- Supports the front of a beam that sticks out of a test frame, and keeps it from rocking sideways.
- It stands on a flat laboratory floor. The beam's underside is 80 mm above that floor; the beam is 80 mm wide and crosses the foot at right angles, over its middle.
- Two M8 screws come down out of the beam, 20 mm to each side of its centre line, in one line along the foot.
- The beam can be moved sideways on its frame, and the foot moves with it.
- Rocking moment on the beam: up to 189 Nm, reversing about once a second. The frame shares it, but design the foot for all of it.
- There is free floor on both sides.
- A plastic cap, 4 mm thick, covers each end; its pegs are pressed into the profile's two cores.
- Two are made each year.

The height is given, so the choice is the section and how far it spreads. I stand a 40 x 80 slotted profile on its narrow side. That fills the 80 mm under the beam and puts the deep side of the section against bending.

At 400 mm it reaches 200 mm to each side of the beam's middle. If the foot took the whole 189 Nm, one end would press on the floor with 189 / 0.2 = 945 N.

The single slot on top takes M8 slot nuts for both of the beam's screws, wherever they come along its length. The piece therefore needs no holes: 6063-T6 profile, sawn square at both ends.

I take the heavy 40 x 80 profile, whose slots have solid lips 4.5 mm thick, because the whole moment is too much for the light one. The beam presses with one edge, 40 mm from its middle, and hangs on the screw 20 mm to the other side, which pulls with 945 x 0.16 / 0.06 = 2520 N, or 1260 N on each lip. The light profile's lips are hollow, 2 mm thick over 3.9 mm; even if the nut holds their edges flat, and 30 mm of their length helps, they would bend at 3 x 1260 x 3.9 / (30 x 2 x 2) = 123 MPa in every cycle. 6063-T6 endures about 110 MPa from zero, and less at the sharp corners here. On the solid lips the nut pulls about 4 mm from the root; over the same 30 mm, and with their edges free to tilt, they bend at 6 x 1260 x 4 / (30 x 4.5 x 4.5) = 50 MPa, less than half of that limit.

The model, in CadQuery:

```python
"""Cross foot, drawn on end: its length runs along Z from z = 0, its 80 mm height along Y, with the floor at y = -40."""

import cadquery as cq

CELL, POST = 40, 80
SLOT_W, SLOT_LIP, SLOT_ROOM, SLOT_KNEE, SLOT_DEEP, WEB = 8.2, 4.5, 20, 8.5, 12.25, 2
CORE_D, CORE_W, PROFILE_R = 6.8, 13, 3
CROSS_FOOT_L = 400

# Slotted section of 1 by 2 cells: slots, cores, corner chambers and the middle chamber
mouth, room, knee = SLOT_W / 2, SLOT_ROOM / 2, SLOT_KNEE
flank = [
    (mouth + 0.6, 0),
    (mouth, 0.6),
    (mouth, SLOT_LIP),
    (room, SLOT_LIP),  # solid lips: the test load runs through these
    (room, knee),
    (room + knee - SLOT_DEEP, SLOT_DEEP),
]
slot = (
    cq.Workplane("XY")
    .polyline(flank + [(-u, d) for u, d in reversed(flank)])
    .close()
    .extrude(CROSS_FOOT_L)
)

neck, belly, corner = CELL / 2 - room - WEB, (CELL - CORE_W) / 2, CELL / 2 - room - 2 * WEB
arm = [
    (CELL / 2 - WEB, neck),
    (CELL / 2 - knee - 0.9, neck),
    (CELL / 2 - knee - 0.9 - belly + neck, belly),
]
side = arm + [(-x, y) for x, y in reversed(arm)]

result = (
    cq.Workplane("XY")
    .rect(CELL, POST)
    .extrude(CROSS_FOOT_L)
    .edges("|Z")
    .fillet(PROFILE_R)
)

for x, y, turn in (
    (0, -POST / 2, 0),
    (CELL / 2, -CELL / 2, 90),
    (CELL / 2, CELL / 2, 90),
    (0, POST / 2, 180),
    (-CELL / 2, -CELL / 2, 270),
    (-CELL / 2, CELL / 2, 270),
):
    result = result.cut(slot.rotate((0, 0, 0), (0, 0, 1), turn).translate((x, y, 0)))

chambers = (
    cq.Workplane("XY")
    .polyline(side + [(-x, -y) for x, y in side])
    .close()
    .extrude(CROSS_FOOT_L)
)
cores = cq.Workplane("XY").rarray(CELL, CELL, 1, 2).circle(CORE_D / 2).extrude(CROSS_FOOT_L)
corners = (
    cq.Workplane("XY")
    .rarray(CELL - 2 * WEB - corner, POST - 2 * WEB - corner, 2, 2)
    .rect(corner, corner)
    .extrude(CROSS_FOOT_L)
)

result = result.cut(chambers).cut(cores).cut(corners)
```
